A relief valve in an oil pump needs its moving piece, one per pump and 5,000 a year, to open at about 12 bar and then pass 30 l/min. Measured from the mouth of the seat, a 45° chamfer from 11 down to 10 mm diameter, a 16 mm bore runs 28.5 mm outward, a 15 mm return hole enters its side between 3.5 and 18.5 mm, and a fixed stop face with a 13 mm hole stands at 36.5 mm. The spring behind the piece is 12 mm over its coils, 43 mm long when free and 10 N/mm stiff, its far end is held 53.5 mm from the seat, and the spring's room has no other outlet for oil.

Pressure acts on the seat's mean diameter of 10.5 mm, 86.6 mm², so 12 bar gives 104 N, or 10.4 mm of squeeze. The spring must then be about 32.5 mm long, which puts the floor of its cup 21 mm from the seat. The cup is 12.5 mm wide, for 0.5 mm of play.

A 90° cone matches the seat. Behind it a 12 mm stem leaves a ring-shaped way to the return hole. From 15 to 34 mm the poppet is 15.9 mm thick and guides itself with 0.1 mm of play. Its end meets the stop after 2.5 mm, well over the 0.6 mm or so that the flow needs.

Oil trapped behind it could leave only through the play in the guide and would slow it, so a 3 mm hole down the middle and a 2.5 mm cross hole vent the spring's room to the return. It is C45, turned, drilled, hardened against wear at the seat, and ground on cone and guide.

CAD program (FreeCAD, mm):

```python
"""Poppet."""

import math

import FreeCAD as App
import Part
from FreeCAD import Vector

DRILL_POINT = 140
EDGE = 0.5
SEAT_D = 10
GUIDE_D = 16
POPPET_D, POPPET_L, POPPET_TIP, STEM_D, STEM_L = GUIDE_D - 0.1, 34, 2, 12, 15
CUP_D, CUP_FLOOR, VENT_D, VENT_END, CROSS_D, VENT_Z = 12.5, 21, 3, 6, 2.5, 8


def turned(points):
    """A half section of (radius, z) revolved about z."""
    corners = [Vector(0, r, z) for r, z in points]
    section = Part.Face(Part.makePolygon(corners + corners[:1]))
    return section.revolve(Vector(0, 0, 0), Vector(0, 0, 1), 360)


def drill(d, top, end):
    """A blind hole with the drill's point."""
    point = d / 2 / math.tan(math.radians(DRILL_POINT / 2))
    return turned([(0, top), (0, end - point), (d / 2, end), (d / 2, top)])


def poppet_outline():
    """From the tip over the 90 degree cone and the stem to the guide; z = 0 is the seat."""
    seat = SEAT_D / 2 + EDGE
    return [(seat - POPPET_TIP, -POPPET_TIP), (STEM_D / 2, STEM_D / 2 - seat), (STEM_D / 2, STEM_L - 2), (POPPET_D / 2, STEM_L), (POPPET_D / 2, POPPET_L)]


poppet = turned([(0, -POPPET_TIP), *poppet_outline(), (0, POPPET_L)])
poppet = poppet.cut(Part.makeCylinder(CUP_D / 2, POPPET_L - CUP_FLOOR, Vector(0, 0, CUP_FLOOR)))
poppet = poppet.cut(drill(VENT_D, POPPET_L, VENT_END))
# vents the spring's room to the return
poppet = poppet.cut(Part.makeCylinder(CROSS_D / 2, POPPET_D, Vector(-POPPET_D / 2, 0, VENT_Z), Vector(1, 0, 0)))

result = poppet
Part.show(result)
```
